Between a plastic clamp and its steel stand rod of 12 to 12.7 mm, this part turns a nut's thrust into grip. The clamp's seat is a cone of 15 degrees half angle, 27 mm across at its mouth (the datum) and narrowing downward for 25 mm. With a 12.5 mm rod the nut's flat roof stands 4.5 mm above the mouth and pushes down with 150 N. Under the roof, the nut has a groove 30.7 mm across and 1.3 high, then a bead 29.2 mm across, by which it must pull the part out again with up to 30 N. The part is fitted into the nut by hand and has to come out for cleaning. Friction is about 0.3 on plastic and 0.2 on steel. Acid drips and wash water reach it. Yearly need: 30,000.

The grip must close evenly on rods 0.7 mm apart, so I make a thin slit cone instead of a solid one. Polypropylene bends without cracking and resists the drips, and the shape draws straight from an injection mould. The skin is 1.2 mm thick and 24 mm high.

Six fins inside reach in to a 12.5 mm bore. Their lands narrow from 0.75 mm at the small end to about 0.2 at the flange, because the fins are drafted. The squeeze is 150/tan(15° + 16.7°) = 243 N.

The flange is 30.3 mm across and 1.2 thick, so the bead holds it by 0.55 mm a side. To pass the bead it must close by 1.1 mm in diameter, which takes π × 1.1 = 3.5 mm of slit; the slit is 3.6 mm. The fins stop 0.5 mm below the flange's top, so the nut bears on the flange alone. A lead-in at the small end guides the rod.

The model, in CadQuery:

```python
"""Wedge. It stands on its flange, which snaps behind the nut's bead. The wall bends evenly all round, so the cone stays round as it closes.

The model is upside down: z = 0 is the flange's top, which in use lies 4.5 mm above the seat's mouth, and z runs down from there.
BOSS_TOP, NUT_Z, WEDGE_TOP and the z of seat_r are upward heights in use instead, with the seat's mouth at 23.5.
"""

import math
import cadquery as cq

BORE_DRAFT = 0.6
PLAY = 0.2  # of the running fits
ROD_D = 12.5
BOSS_TOP = 23.5
SEAT_D, SEAT_ANGLE = 27, 15  # mouth and half angle of the wedge's seat
NUT_Z = 15
NUT_H = 16
NUT_ROOF = 3
WEDGE_H, WEDGE_SLIT, WEDGE_WALL = 24, 3.6, 1.2
WEDGE_NECK, NECK_ANGLE = 4, 4  # between flange and cone
FINS, FIN_T, FIN_LAND, FIN_BEVEL = 6, 1.6, 0.75, 1.7  # at the cone's narrow end
FLANGE_D, FIN_DROP = 30.3, 0.5  # the fins end below the flange's top, so the nut bears on the flange alone
SQUEEZE = 0.02  # a side, of the cone between seat and rod with the nut tight
WEDGE_TOP = NUT_Z + NUT_H - NUT_ROOF


def tan(degrees):
    return math.tan(math.radians(degrees))


def seat_r(z):
    """Radius of the wedge's seat at height z."""
    return SEAT_D / 2 - (BOSS_TOP - z) * tan(SEAT_ANGLE)


def wedge_skin():
    """The outside of a wedge as radius and depth below its flange's top: neck and cone."""
    neck = seat_r(WEDGE_TOP - WEDGE_NECK) + SQUEEZE
    return [
        (neck + WEDGE_NECK * tan(NECK_ANGLE), 0),
        (neck, WEDGE_NECK),
        (seat_r(WEDGE_TOP - WEDGE_H) + SQUEEZE, WEDGE_H),
    ]


def turned(points):
    """Solid of revolution about Z from points of radius and height."""
    return cq.Workplane("XZ").polyline(points).close().revolve(360, (0, 0, 0), (0, 1, 0))


def wedge_room(rod_d):
    """The inside of a wedge's neck and cone. The fins are drafted but for a narrow land, which grips over its whole length."""
    inside = [(r - WEDGE_WALL, z) for r, z in wedge_skin()]
    height, bore, half = WEDGE_H, rod_d / 2, FIN_T / 2
    room = turned([(0, 0), *inside, (0, height)])
    tip = bore - FIN_BEVEL * FIN_LAND / FIN_T
    fin = (
        cq.Workplane(cq.Plane(origin=(tip, 0, height), xDir=(1, 0, 0), normal=(0, 0, -1)))
        .polyline([(0, 0), (FIN_BEVEL, -half), (FLANGE_D, -half), (FLANGE_D, half), (FIN_BEVEL, half)])
        .close()
        .extrude(height - FIN_DROP, taper=BORE_DRAFT)
    )
    for i in range(FINS):
        room = room.cut(fin.rotate((0, 0, 0), (0, 0, 1), (i + 0.5) * 360 / FINS))
    return room.union(cq.Workplane("XY").circle(bore).extrude(height))


height = WEDGE_H
bore = ROD_D / 2 + PLAY / 4
wedge = (
    turned([(0, 0), *wedge_skin(), (0, height)])
    .union(cq.Workplane("XY").circle(FLANGE_D / 2).extrude(WEDGE_WALL))
    .cut(wedge_room(ROD_D))
)

# Lead-in for the rod, and the slit
wedge = wedge.cut(turned([(0, height - 1), (bore - 0.2, height - 1), (bore + 0.5, height), (0, height)]))
foot = WEDGE_SLIT / 2
top = foot + height * tan(BORE_DRAFT)
slit = (
    cq.Workplane("YZ")
    .polyline([(-foot, 0), (foot, 0), (top, height), (-top, height)])
    .close()
    .extrude(FLANGE_D)
)

result = wedge.cut(slit)
```
